- Stops a robot joint's motor shaft when power is lost.
- Shaft end, the datum axis: 31.95 mm diameter, with a flat 14.7 mm from the axis.
- Two catch pins, 5 mm in diameter, stand opposite each other, 23 mm from the axis. They rise along the shaft's direction and reach 1.5 mm past the near face of this part.
- The shaft may turn no more than 90° before it is caught, either way round.
- The pins' carrier slips at 6 N·m, but a pin that rises while the shaft turns strikes a hard blow first.
- The pins must not be pushed outward.
- Runs dry inside a closed joint, up to 3,630 rpm.
- Three in each robot: 3,000 a year.

Four teeth catch the shaft within a quarter turn, and two opposite pins meet two of them at once. The load then turns the pins' carrier without shoving it aside.

Each pin takes 6 / 2 / 0.023 = 130 N. The teeth are 5 mm wide at the root and 1.5 mm thick, as thick as the pins reach. With the force 3.2 mm above the root this gives 67 MPa. The shaft's flat is loaded harder. Only half its width, 6.25 mm, bears at a time, and even without play the pressure at its edge is 3 × 6,000 / 1.5 / 6.25² = 307 MPa, so a blow marks the flat before it bends a tooth. The rest of the strength is there for blows, and so is the choice of hard spring steel strip. It is flat, and is cut to outline in one step.

The flanks are radial, so they push the pins almost straight round. A pin's middle lies 2.5 mm beside the flank, so 2.5 / 23 = 11% of the force, 14 N, points outward. Friction between dry steel faces, 0.15 or more, keeps the pin from sliding out. The body's radius is 19.8 mm, 0.7 mm inside the pins, and 2 mm fillets ease the tooth roots. The D-shaped hole has 0.05 mm of play at the shaft's flat.

CAD program (build123d, mm):

```python
"""Heavy ratchet."""

import math
from dataclasses import dataclass
from functools import cache
from build123d import *

PLAY = 0.05


@dataclass(frozen=True)
class Rear:
    """Shaft, brake and board sizes of the robot's larger joints; this part uses only tail and pin_r"""
    name: str
    journal: float
    rotor_seat: float
    tail: float
    shaft_bore: float
    tube_d: float
    tube_bore: float
    pin_r: float
    pivot_y: float
    column_r: float
    board_r: float
    board_flat: float
    tongue_x: float
    track_r: float  # master track of the two code rings
    pressure_t: float  # middle grade of the clutch's pressure ring
    link_y: float  # the camera link's two sockets on the drive board
    sockets: tuple  # J1 to J6 of the drive board: power by tube and by neck, bus by tube and by neck, motor, brake
    clamp_angles: tuple = ()  # pairs of screws that hold the preload plate down close to the clutch spring

    bearing_d = property(lambda r: r.journal + 12)
    seat_ring = property(lambda r: (r.bearing_d, SEAT_CORD))
    cam_seat = property(lambda r: r.journal + 2)
    flat = property(lambda r: round(0.46 * r.tail, 1))
    root_r = property(lambda r: r.pin_r - CATCH_D / 2 - ROOT_CLEAR)
    ring_seat = property(lambda r: r.tube_d - 1)
    guide_r = property(lambda r: r.ring_seat / 2 + 2)
    disc_r = property(lambda r: r.pin_r + 7)
    rim_r = property(lambda r: r.disc_r - RIM_W)
    spring_room = property(lambda r: -DISC_TOP - LINING_T - r.pressure_t)
    clamp_r = property(lambda r: r.disc_r + 5.5)
    clamps = property(lambda r: [polar(side * r.clamp_r, a) for a in r.clamp_angles for side in (1, -1)])
    bridge_y = property(lambda r: -r.pin_r - 6.5)
    fork_x = property(lambda r: r.pin_r + 6)
    solenoid_x = property(lambda r: -r.pin_r - 14.5)
    columns = property(lambda r: four(r.column_r, COLUMN_ANGLE))
    encoder_sockets = property(lambda r: ((0, 5 - r.board_r), (0, 14.5 - r.board_r)))  # on the encoder and the drive board


HEAVY = Rear("Heavy", 35, 34, 32, 25, 23, 18, 23, -24, 47, 52, 33, 35, 26, 0.75, -21, ((-23, 18), (27, 19), (-20, -21), (17, -24), (0, 25), (-37, 17)), (27, 90, 153))
COLUMN_ANGLE = 54
SEAT_CORD = 1
BRAKE_RECESS = 5
BRAKE_T = 1.5
DISC_T = 2.2
LINING_T = 0.6
RIM_W = 4.5
TOOTH_W, TOOTH_FILLET, ROOT_CLEAR = 5, 2, 0.7
DISC_TOP = LINING_T + DISC_T - BRAKE_RECESS
CATCH_D = 5


def polar(r, angle):
    return r * math.cos(math.radians(angle)), r * math.sin(math.radians(angle))


def four(r, angle):
    return [polar(r, a) for a in (angle, 180 - angle, 180 + angle, -angle)]


def corners_on(part, r):
    """Upright edges at a radius, but for the seam of the round."""
    return [edge for edge in part.edges().filter_by(Axis.Z) if abs(math.hypot(edge.center().X, edge.center().Y) - r) < 0.01 < abs(edge.center().Y)]


@cache
def make_ratchet(rear):
    """The teeth have radial flanks, which don't spread the catch pins."""
    slope, foot_r, tip_r = TOOTH_W / 2 / rear.root_r, rear.root_r - 1, rear.pin_r + 1
    with BuildPart() as ratchet:
        with BuildSketch():
            Circle(rear.root_r)
            with PolarLocations(0, 4, 45):
                Polygon((foot_r, -slope * foot_r), (tip_r, -slope * tip_r), (tip_r, slope * tip_r), (foot_r, slope * foot_r), align=None)
        extrude(amount=BRAKE_T)
        fillet(corners_on(ratchet, rear.root_r), TOOTH_FILLET)
        with BuildSketch():
            Circle(rear.tail / 2 + PLAY)
            with Locations((rear.flat + PLAY, 0)):
                Rectangle(4, rear.tail, align=(Align.MIN, Align.CENTER), mode=Mode.SUBTRACT)
        extrude(amount=BRAKE_T, mode=Mode.SUBTRACT)
    return ratchet.part


result = make_ratchet(HEAVY)
```
